- Housing for the infrared distance sensor on a toy robot's chest.
- Datum: the centre of its back face; forward is positive.
- Two 4.8 mm kit pins enter from behind at (±8, 0). Their tips, 5.6 mm across when sprung out, need free space beyond 7 mm and end at 7.75 mm.
- The beam behind it covers 3.9 mm above and below the centre. A four-core ribbon lead must get past it, with a snap-in grommet for a slot of 5.4 × 2.8 mm. The grommet's flange, 6.6 × 4 mm and 0.7 mm thick, lies behind the back wall; its inner end is at 2.4 mm.
- The sensor's board is 13 × 20.6 × 1 mm, with its rear face at 11.5 and 2.2 mm holes at (0, ±8.3).
- A six-sided cap closes the front at 18.8. Its two 2 mm pegs pass through the board's holes and end at 7.5; its shoulders press on the board. It is fixed for good at the factory.
- The cap's three outer guards reach back over the case's flats and come within 11.95 mm of the centre.
- Panels stand 12.1 mm to the left and right of the centre, and beams 12.1 mm above and below it.
- Child's play indoors; 30,000 a year.

The cap and the parts around the case set the outline: a hexagon 23.8 mm across the flats and 18.8 mm deep, with its two side corners cut off at 12 mm from the centre, 0.1 mm short of the panels. The wall is 1.2 mm.

Everything inside rises from the back wall, so a two-plate mould in ABS makes it without slides. Outside, 0.6° of draft narrows the case toward the back.

Two posts at (0, ±8.3) end at 11.5 mm and bear the board. Short ribs join them to the walls. Their holes are 2.06 mm at the bottom, so the cap's pegs can be cemented in, and that clamps the board with no screws.

The kit pins get 7.2 mm posts, 7 mm tall and open at the top, where the pins' tips spring out. The tips end 3.75 mm below the board. The lead bends beside the posts, where it has 9.1 mm between its grommet and the board.

Plain side walls would stand 2.68 mm from the pins' axes just above the posts, and a sprung tip needs 2.8 mm, so a wall could press on it by up to 0.12 mm. Each side wall is therefore eased by a shallow round groove, 2.9 mm from the pin's axis at 7 mm and widening with the draft up to the rim. The tip has 0.1 mm to spare, and 0.98 mm of wall is left.

The lead's slot is centred 6.1 mm below the middle. Its upper edge is then 4.7 mm down, 0.8 mm clear of the beam. The grommet's flange reaches 0.6 mm higher, which leaves 0.2 mm.

The part in CadQuery (millimetres):

```python
"""Sensor case."""

import math
import cadquery as cq

U = 8
GAP = 0.1  # every piece stops this far short of its cell
HALF = U / 2 - GAP
MOUTH_D = 5.8
LAND = 6.2
SOCKET = 7.0  # depth of a hole that is open at its far end, where the pin's lips spring out
GLUE = 0.06
DRAFT = 0.6
HOLE_DRAFT = 0.9
HOLE_WAIST = 4.86
MOUTH_FLARE = 0.05
SEAT = 2.6
PEG_D = 2
SOCKET_R = 3.6
POST_R = 2.2
HEX_AF = 23.8
HEX_CLIP = 12
HEX_L = 18.8
HEX_WALL = 1.2
HEX_POSTS = [(0, 8.3), (0, -8.3)]
HEX_BOARD_Z = 11.5
CHEST_LEAD = (5, -6.1)
CHEST_SLOT = (5.4, 2.8)
LEAN, HOLE_LEAN = math.tan(math.radians(DRAFT)), math.tan(math.radians(HOLE_DRAFT))


def hexagon(apothem, clip):
    """Corners of a hexagon with its two x corners cut off at x = +-clip."""
    x = apothem / math.sqrt(3)
    y = math.sqrt(3) * (2 * x - clip)
    return [(clip, -y), (clip, y), (x, apothem), (-x, apothem),
            (-clip, y), (-clip, -y), (-x, -apothem), (x, -apothem)]


def chest_body(inset=0.0):
    """The body from its rim down to z = inset, narrower there by the draft."""
    rim = cq.Plane(origin=(0, 0, HEX_L), xDir=(1, 0, 0), normal=(0, 0, -1))
    return (
        cq.Workplane(rim)
        .polyline(hexagon(HEX_AF / 2 - inset, HEX_CLIP - inset))
        .close()
        .extrude(HEX_L - inset, taper=DRAFT)
    )


def turned(profile):
    """A round hole about the z axis, from its (radius, z) half section."""
    return cq.Workplane("XZ").polyline(profile).close().revolve(360, (0, 0), (0, 1))


# posts and ribs, kept within the walls
floor = cq.Workplane("XY", origin=(0, 0, 0.5))
inside = floor.pushPoints([(U, 0), (-U, 0)]).circle(SOCKET_R).extrude(SOCKET - 0.5, taper=DRAFT)
for x, y in HEX_POSTS:
    inside = inside.union(floor.center(x, y).circle(POST_R).extrude(HEX_BOARD_Z - 0.5, taper=DRAFT))
    inside = inside.union(
        floor.center(x, 1.5 * y).rect(1.4, abs(y)).extrude(HEX_BOARD_Z - 0.5, taper=DRAFT)
    )
inside = inside.intersect(chest_body(HEX_WALL / 4))

case = chest_body().cut(chest_body(HEX_WALL)).union(inside)

# pin holes, each with its mouth and the room for the pin's lips
land = HALF - LAND / 2
knee = HALF - SEAT
pin_hole = turned([
    (0, -GAP),
    (MOUTH_D / 2 + (land + GAP) * MOUTH_FLARE, -GAP),
    (MOUTH_D / 2, land),
    (HOLE_WAIST / 2 + (knee - land) * HOLE_LEAN, land),
    (HOLE_WAIST / 2, knee),  # straight where the pin's band grips
    (HOLE_WAIST / 2, HALF),
    (HOLE_WAIST / 2 + (SOCKET - HALF) * HOLE_LEAN, SOCKET),
    (MOUTH_D / 2, SOCKET),
    (MOUTH_D / 2 + (HEX_L - SOCKET) * LEAN, HEX_L),
    (0, HEX_L),
])
for s in (1, -1):
    case = case.cut(pin_hole.translate((s * U, 0, 0)))

# peg holes: the far end is straight, to grip, and the rest has draft
peg_r = (PEG_D + GLUE) / 2
peg_end = HEX_BOARD_Z - 4.5
peg_hole = turned([
    (0, peg_end),
    (peg_r, peg_end),
    (peg_r, peg_end + SEAT),
    (peg_r + (HEX_L - peg_end - SEAT) * HOLE_LEAN, HEX_L),
    (0, HEX_L),
])
for x, y in HEX_POSTS:
    case = case.cut(peg_hole.translate((x, y, 0)))

# slot for the lead
case = case.cut(cq.Workplane("XY").center(*CHEST_LEAD).slot2D(*CHEST_SLOT).extrude(HEX_WALL))

result = case
```
